Grit from the running track must stay out of a robot's ankle bearings. Design the cap that covers one end of the ankle axle.

The axle is 16 mm across and turns in a sealed needle cup, 22 mm outside, which is flush with the outer face of the shin's fork. The axle's end stands 0.3 mm proud of that face and has an M4 thread, 9 mm deep, in its centre. The fork's end is rounded to a 15 mm radius about the axle.

The cap turns with the axle through ±42°. Side loads of the foot are taken elsewhere, and a cross pin already locks the axle, so the cap carries only its screw's clamping. It gets kicked and scraped. The robot has four; we need 400 a year.

With almost no load, the cap is a shield, so it can be light: 6061-T6, turned from bar and left bare.

It is a plain disc of 27 mm. That covers the 22 mm needle cup by 2.5 mm all round and stays inside the fork's 30 mm end, where it is less likely to catch. Its flat inner face sits on the axle's end. The axle stands 0.3 mm proud, so the disc turns freely and leaves only that narrow gap for grit.

The disc is 3 mm thick, enough to take knocks and an M4 button head. A 4.5 mm hole passes the screw. The outer edge has a 1 mm chamfer, so scrapes slide off.

CAD program (build123d, mm):

```python
"""Ankle cap. Turns with the axle, and shields the needle cup's seal."""

import math
from build123d import *

Z = Vector(0, 0, 1)
ORIGIN = Location()
CLEARANCE = {2: 2.4, 2.5: 2.9, 3: 3.4, 4: 4.5, 5: 5.5, 6: 6.6, 8: 9}


def way(place, direction=Z):
    return (place * Pos(direction)).position - place.position


def outline(corners):
    """A polygon through (u, v) or (u, v, corner radius)."""
    points, stations = [Vector(*c[:2]) for c in corners], []
    for k, (corner, p) in enumerate(zip(corners, points)):
        radius = corner[2] if len(corner) > 2 else 0
        back, on = (points[k - 1] - p).normalized(), (points[(k + 1) % len(points)] - p).normalized()
        half = math.radians(back.get_angle(on)) / 2
        reach = radius / math.tan(half)
        stations.append([p + back * reach, p + (back + on).normalized() * (radius / math.sin(half) - radius), p + on * reach] if radius else [p])
    edges = []
    for here, after in zip(stations, stations[1:] + stations[:1]):
        if len(here) == 3:
            edges.append(Edge.make_three_point_arc(*here))
        if (after[0] - here[-1]).length > 1e-6:
            edges.append(Edge.make_line(here[-1], after[0]))
    return Face(Wire(edges))


def chamfered(corners):
    """The plain corners of a section of (diameter, z) or (diameter, z, chamfer)."""
    points, section = [Vector(c[0] / 2, c[1]) for c in corners], []
    for k, (corner, p) in enumerate(zip(corners, points)):
        neighbours = points[k - 1], points[(k + 1) % len(points)]
        section += [p + (q - p).normalized() * corner[2] for q in neighbours] if len(corner) > 2 else [p]
    return [(2 * p.X, p.Y) for p in section]


def turned(corners, at=ORIGIN, mode=Mode.ADD):
    revolve(at * Plane.XZ.location * outline([(d / 2, z) for d, z in chamfered(corners)]), Axis(at.position, way(at)), mode=mode)


ANKLE_CAP_T = 3
ANKLE_CAP_SECTION = [(CLEARANCE[4], 0), (27, 0), (27, ANKLE_CAP_T, 1), (CLEARANCE[4], ANKLE_CAP_T)]

with BuildPart() as part:
    turned(ANKLE_CAP_SECTION)

result = part.part
```
